In a robot's elbow, this piece holds the forearm's reducer and front bearing in line and closes the housing's mouth.

Datum: the housing's front face; forward is positive.
- Housing: Ø98 bore, eight M5 threads on Ø110, the top midway between two; grease behind it must stay in.
- Reducer: its flange comes from the rear and seats at −64 mm, with a Ø72 pilot reaching to −48 and eight M4 screws on Ø81.
- Bearing 70 × 90 × 10 from 0 to 10 mm, its outer ring free to slide; then a shaft seal 68 × 90 × 7.
- A Ø74 shaft turns between reducer and bearing.
- The forearm, Ø120, turns from 19 mm on.
- A 3.175 mm gauge blade drops into the seam at the top, 5 mm into this piece, down to radius 59.
- Bending up to 412 N m, twist 56 N m.
- Dust and spatter; 300 a year.

Two seats must share one axis, so their diameters shrink from front to rear: Ø90 for bearing and seal, Ø77 round the shaft, Ø72 for the reducer. All are bored in one chucking. That makes it a turned part, from hollow 6061-T6 bar.

Only the front 16 mm of the outside fits the Ø98 bore. The rest is 2 mm smaller and slips in easily. An O-ring groove in the fitted length keeps the grease in.

The flange is Ø124 and 18 mm thick, which leaves 1 mm to the turning forearm. Its eight M5 heads are sunk 8 mm. At 412 N m the most loaded screw sees 4 × 412 / (8 × 0.11) = 1.9 kN, well under its preload.

The bearing seat has 0.01 mm of play and its shoulder stands 1 mm back, so the outer ring floats and the reducer alone locates the shaft lengthways. Eight M4 threads, 10 mm deep, take the reducer. The gauge notch is milled into the front rim.

The part in build123d (millimetres):

```python
"""Nose ring. It lies round the x axis, which points forward, with z up; the housing's front face is x = 198."""

import math
from collections import namedtuple
from build123d import *

STOCK = 3     # left on cast faces that are machined
PLAY = 0.04   # a pilot in its bore, off the shaft
TIGHT = 0.01  # play of the bearing's outer ring in its seat, so that it floats
LEAD = 0.5    # lead-in chamfer
NOTCH_W = 3.175
NOTCH_L = 12
PITCH = {3: 0.5, 4: 0.7, 5: 0.8, 6: 1, 8: 1.25, 10: 1.5, 12: 1.75, 14: 2, 16: 2}
TAP_DRILL = {3: 2.5, 4: 3.3, 5: 4.2, 6: 5, 8: 6.8, 10: 8.5, 12: 10.2, 14: 12, 16: 14}
CLEAR = {3: 3.4, 4: 4.5, 5: 5.5, 6: 6.6, 8: 9, 10: 11, 12: 13.5, 16: 18}
Cut = namedtuple("Cut", "face w h r depth over lead root", defaults=[0])  # a rounded rectangle or a circle, from over the face to depth under it; root: its floor's fillet
Spigot = namedtuple("Spigot", "face d depth")  # a round seat, cut from the outside
Holes = namedtuple("Holes", "face spots d depth kind")  # kind: drill, flat, point (blind, as the drill leaves it), ream, ream through, tap (blind) or nut (tapped through)


def on_x(x, y=0, z=0):
    return Plane((x, y, z), (0, 1, 0), (1, 0, 0))


def back(plane, z=0):
    """The plane z further along its normal, looking the other way."""
    return Plane(plane.offset(z).origin, plane.x_dir, -plane.z_dir)


def polar(r, angle):
    return r * math.cos(math.radians(angle)), r * math.sin(math.radians(angle))


def ring(circle, count, start=None):
    """Spots on a bolt circle; they straddle the x axis unless start says otherwise."""
    return [polar(circle / 2, (180 / count if start is None else start) + 360 * k / count) for k in range(count)]


def pocket(face, w, h, r, depth, root=0):
    return Cut(face, w, h, r, depth, 0, 0, root)


def notch(face, r, angle, depth):
    """A zero mark in the rim of a round face: a slot from radius r outward."""
    middle = face.from_local_coords((*polar(r + NOTCH_L / 2, angle), 0))
    return pocket(Plane(middle, middle - face.origin, face.z_dir), NOTCH_L, NOTCH_W, NOTCH_W / 2, depth)


def clear(face, spots, size, depth):
    return Holes(face, spots, CLEAR[size], depth, "drill")


Wave = namedtuple("Wave", "output nose nose_z flange flange_z length circle screw bolt_circle shaft shaft_z hollow recess dowel dowel_r")
WAVE_4 = Wave(68, 72, 10, 90, 26, 38, 81, 4, 54, 30, 60, 21, 0, 4, 27)
WAVE_SCREWS = 8
OUTPUT_4_X = 160
ELBOW_FRONT = 198
CARTRIDGE_X, CARTRIDGE_D, NOSE_RING_D, NOSE_RING_X = OUTPUT_4_X - WAVE_4.flange_z, 98, 124, 216
CARTRIDGE_SCREWS = ring(110, 8)
CARTRIDGE_GROOVE = (2.5, 1.5)
CARTRIDGE_SEAL_X = 190
BEARING_4 = (70, 90, 10)
SEAL_4 = (68, 90, 7)
SHAFT_D = 74
CARTRIDGE_HOLES = {
    "screws": clear(on_x(NOSE_RING_X), CARTRIDGE_SCREWS, 5, NOSE_RING_X - ELBOW_FRONT),
    "heads": Holes(on_x(NOSE_RING_X), CARTRIDGE_SCREWS, 9.5, 8, "flat"),
    "reducer screws": Holes(back(on_x(CARTRIDGE_X)), ring(WAVE_4.circle, WAVE_SCREWS), WAVE_4.screw, 10, "tap"),
}
NOSE_RING_ZERO = notch(on_x(NOSE_RING_X), NOSE_RING_D / 2 - 3, 90, 5)


def outline(points, plane=Plane.XY):
    """A sketch through corners (u, v) or (u, v, radius)."""
    with BuildSketch(plane) as sketch:
        Polygon(*[p[:2] for p in points], align=None)
        for p in points:
            if len(p) > 2:
                fillet(sketch.vertices().sort_by_distance((p[0], p[1], 0))[0], p[2])
    return sketch.sketch


def rounded(plane, w, h, r):
    """A sketch of a rounded rectangle, a slot or a circle."""
    with BuildSketch(plane) as sketch:
        if w == h == 2 * r:
            Circle(r)
        elif min(w, h) == 2 * r:
            SlotOverall(max(w, h), 2 * r, rotation=0 if w > h else 90)
        else:
            RectangleRounded(w, h, r)
    return sketch.sketch


def turned(profile, at=Plane.XY, mode=Mode.ADD):
    """Revolves corners (radius, height) about the plane's normal."""
    return revolve(outline(profile, Plane(at.origin, at.x_dir, -at.y_dir)), Axis(at.origin, at.z_dir), mode=mode)


def sleeve(inside, outside, z0, z1, at=Plane.XY, mode=Mode.ADD):
    """A tube, or a plain cylinder, by its diameters."""
    return turned([(inside / 2, z0), (outside / 2, z0), (outside / 2, z1), (inside / 2, z1)], at, mode)


def block(plane, w, h, r, height, mode=Mode.ADD, taper=0):
    return extrude(rounded(plane, w, h, r), height, taper=taper, mode=mode)


def ream_drill(d):
    return round(d - (0.2 if d <= 13 else 0.5), 1)


def drill_depth(holes):
    """How far the drill's full diameter goes under a blind thread or reamed hole."""
    return holes.depth + (3 * PITCH[holes.d] if holes.kind == "tap" else 1.5)


def hole_shape(holes):
    r, depth = holes.d / 2, holes.depth
    profile = [(0, 0), (r, 0), (r, -depth)]
    if holes.kind in ("tap", "ream"):
        core, deep = TAP_DRILL[holes.d] / 2 if holes.kind == "tap" else ream_drill(holes.d) / 2, drill_depth(holes)
        return profile + [(core, -depth), (core, -deep), (0, -deep - 0.6 * core)]
    return profile + [(0, -depth - (0.6 * r if holes.kind == "point" else 0))]


def machine(*features):
    """Takes faces, bores, pockets and hole patterns out of the piece that is being built."""
    for f in features:
        if isinstance(f, Holes):
            with BuildPart(mode=Mode.PRIVATE) as tool:
                turned(hole_shape(f))
            with Locations(*[f.face * Pos(*s) for s in f.spots]):
                add(tool.part, mode=Mode.SUBTRACT)
        elif isinstance(f, Spigot):
            r = f.d / 2
            turned([(r - LEAD, 0), (r, -LEAD), (r, -f.depth), (r + 2 * STOCK, -f.depth), (r + 2 * STOCK, 0)], f.face, Mode.SUBTRACT)
        elif f.root:
            with BuildPart(mode=Mode.PRIVATE) as tool:
                block(f.face.offset(-f.depth), f.w, f.h, f.r, f.depth)
                fillet(tool.faces().sort_by(Axis(f.face.origin, f.face.z_dir))[0].edges(), f.root)
            add(tool.part, mode=Mode.SUBTRACT)
        elif f.lead:
            turned([(0, 0), (f.r + f.lead, 0), (f.r, -f.lead), (f.r, -f.depth), (0, -f.depth)], f.face, Mode.SUBTRACT)
        else:
            block(f.face.offset(-f.depth), f.w, f.h, f.r, f.depth + f.over, Mode.SUBTRACT)


SEAL_4_X = NOSE_RING_X - 1 - SEAL_4[2]
BEARING_4_X = SEAL_4_X - BEARING_4[2]


def cartridge_profile():
    """Outside from rear to front, then inside from front to rear. The bearing's outer ring floats; reducer 4 locates the forearm."""
    r, nose, way, seat = (CARTRIDGE_D - PLAY) / 2, NOSE_RING_D / 2, WAVE_4.nose / 2 + 0.01, (BEARING_4[1] + TIGHT) / 2
    room, floor = SHAFT_D / 2 + 1.5, BEARING_4_X - 1
    outside = [(r - 2, CARTRIDGE_X), (r - 1, CARTRIDGE_X + 1), (r - 1, ELBOW_FRONT - 20), (r, ELBOW_FRONT - 16), (r, ELBOW_FRONT), (nose, ELBOW_FRONT), (nose, NOSE_RING_X - 1), (nose - 1, NOSE_RING_X)]
    inside = [(seat + LEAD, NOSE_RING_X), (seat, NOSE_RING_X - 1), (seat, floor), (room, floor), (room, CARTRIDGE_X + 19), (way, CARTRIDGE_X + 16), (way, CARTRIDGE_X + LEAD), (way + LEAD, CARTRIDGE_X)]
    return outside, inside


CARTRIDGE_GROOVE_D = CARTRIDGE_D - 2 * CARTRIDGE_GROOVE[1]

with BuildPart() as cartridge:
    turned(sum(cartridge_profile(), []), on_x(0))
    sleeve(CARTRIDGE_GROOVE_D, CARTRIDGE_D, -CARTRIDGE_GROOVE[0] / 2, CARTRIDGE_GROOVE[0] / 2, on_x(CARTRIDGE_SEAL_X), Mode.SUBTRACT)
    machine(*CARTRIDGE_HOLES.values(), NOSE_RING_ZERO)

result = cartridge.part
```
